A dicing saw's mains isolator has to stay on the machine when the side panel comes off, so it needs a holder of its own on the frame. The datum is the lower outer edge of a steel frame rail, 50.8 high and 705 above the floor. The switch's centre lies 55 below that edge, and its mounting face 21 outward from the rail's face; the panel's inner face is 23.5 outward. The switch has an M22 neck, clamped by a nut 27 across flats from behind, and a round front of 52 that passes through a 56 hole in the panel. Reckon with a push of 50 N on the handle. Dry cabinet, 200 a year.

A strip of DC01, 80 wide and 2.28 thick, is laser-cut and folded twice into a Z. Its upper leg lies on the rail's outer face and is welded there. The step leads 18.7 outward, and the lower leg holds the switch in a hole of 22.4. The leg's face is 21 out, which leaves 2.5 to the panel, so the panel lifts off over the handle and the wires stay untouched.

The push bends the strip most at the rail's lower edge: 50 N × 55 = 2.75 N·m on a section of 80 × 2.28²/6 = 69 mm³, or 40 MPa. Steel of this thickness takes that easily. The lower leg runs 35 past the switch's centre, more than the nut needs. The bracket is powder-coated together with the frame.

The part in OpenSCAD (millimetres):

```openscad
// Isolator bracket. Hangs from the left deck rail, so that the panel comes off over the isolator's handle and leaves its wires alone.
// The origin is on the floor under the middle of the cabinet's front face, Z up. The rail's lower outer edge, the brief's datum, lies at x = -300, z = 705.2; outward is -X.

$fn = 96;

PLATE = 2.28;
TUBE = 50.8;
HALF = 325;
DECK_Z = 756;
FRAME_X = 300;
CAP_TOP = DECK_Z - TUBE;
BUTTON_HOLE = 22.4;

ISOLATOR_AT = [4 - HALF, 580, 650];

x = ISOLATOR_AT[0];
y = ISOLATOR_AT[1];
z = ISOLATOR_AT[2];
rail = -FRAME_X - PLATE;
step = CAP_TOP - 5;
width = 80;
eps = 0.01;

function arc(centre, r, from, to, n = $fn / 4) =
    [for (i = [0:n]) let (a = from + (to - from) * i / n) centre + r * [cos(a), sin(a)]];

// The sheet, drawn in x, z. It is bent at an inner radius of one thickness.
module sheet_section(t) {
    upper = [rail - t, step + t];
    lower = [x + 2 * t, step - 2 * t];
    polygon(concat(
        [[rail, DECK_Z - 12]],
        arc(upper, t, 0, -90),
        arc(lower, 2 * t, 90, 180),
        [[x, z - 35], [x + t, z - 35]],
        arc(lower, t, 180, 90),
        arc(upper, 2 * t, -90, 0),
        [[rail + t, DECK_Z - 12]]
    ));
}

difference() {
    translate([0, y, 0])
        rotate([90, 0, 0])
            linear_extrude(width, center = true)
                sheet_section(PLATE);

    translate(ISOLATOR_AT - [eps, 0, 0])
        rotate([0, 90, 0])
            cylinder(d = BUTTON_HOLE, h = PLATE + 2 * eps);
}
```
